Closing the front of an inductive proximity switch, this part lets a 440 kHz field through, keeps coolant out and sets how far the ferrite core lies behind the sensing face: between 0.5 and 1.0 mm. Measured from that face, the metal barrel ends at 0.5 mm with a flat ring out to 10.6 mm diameter and a 9 mm H7 bore with a 0.15 mm chamfer; the core is 7.35 mm across and 3.6 mm long with 0.2 mm chamfers, enters from behind and is pressed forward by foam, and other parts begin at 5.4 mm. Resin later fills the space behind, the temperature runs from -25 to +70 °C, and the yearly need is 200,000.

The field rules out metal, so the cap is moulded in PBT-GF30, which takes up little water and keeps its size.

The floor is 0.8 mm thick and is itself the core's stop, so one moulded dimension sets the sensing distance. The core backs it up against knocks. A rim 10 mm across and 0.5 mm thick stops on the barrel's end.

Behind the rim a 9.1 mm seat, 3.1 mm long, presses into the 9 mm bore. It narrows to 8.9 mm at the tip to find its way in. The inside is moulded 7.55 mm wide at the floor, 0.1 mm clear all round the core, and opens by 1° a side for the mould. Pressing the seat in closes the inside by about 0.1 mm across, which leaves about 0.05 mm round the core, so it still goes in. The 0.2 mm root radius clears the core's chamfer, so the core sits flat.

The model, in build123d:

```python
"""Face cap."""

from math import radians, tan
from build123d import *

DRAFT = tan(radians(1))
ROOT_R = 0.2  # inside corners of mouldings, and the core's edges
TIGHT = 0.1  # seat over the barrel's bore, on the diameter
BARREL_AT = 0.5
BORE = 9
FACE_D, FACE_EDGE = 10, 0.2
FACE_T, CAP_L, CAP_SEAT_L, CAP_BORE, CAP_TIP_D, CAP_LEAD = 0.8, 4, 3.1, 7.55, 8.9, 0.2

seat, bore = (BORE + TIGHT) / 2, CAP_BORE / 2
with BuildPart() as cap:
    with BuildSketch(Plane.XZ):
        Polygon((0, 0), (FACE_D / 2, 0), (FACE_D / 2, BARREL_AT), (seat, BARREL_AT),
                (seat, BARREL_AT + CAP_SEAT_L), (CAP_TIP_D / 2, CAP_L), (bore + DRAFT * (CAP_L - FACE_T), CAP_L),
                (bore, FACE_T), (0, FACE_T), align=None)
    revolve(axis=Axis.Z)
    chamfer(cap.faces().sort_by(Axis.Z)[-1].inner_wires()[0].edges(), CAP_LEAD)
    fillet(cap.faces().sort_by(Axis.Z)[0].edges(), FACE_EDGE)
    fillet(cap.faces().sort_by_distance((0, 0, FACE_T))[0].edges(), ROOT_R)

result = cap.part
```
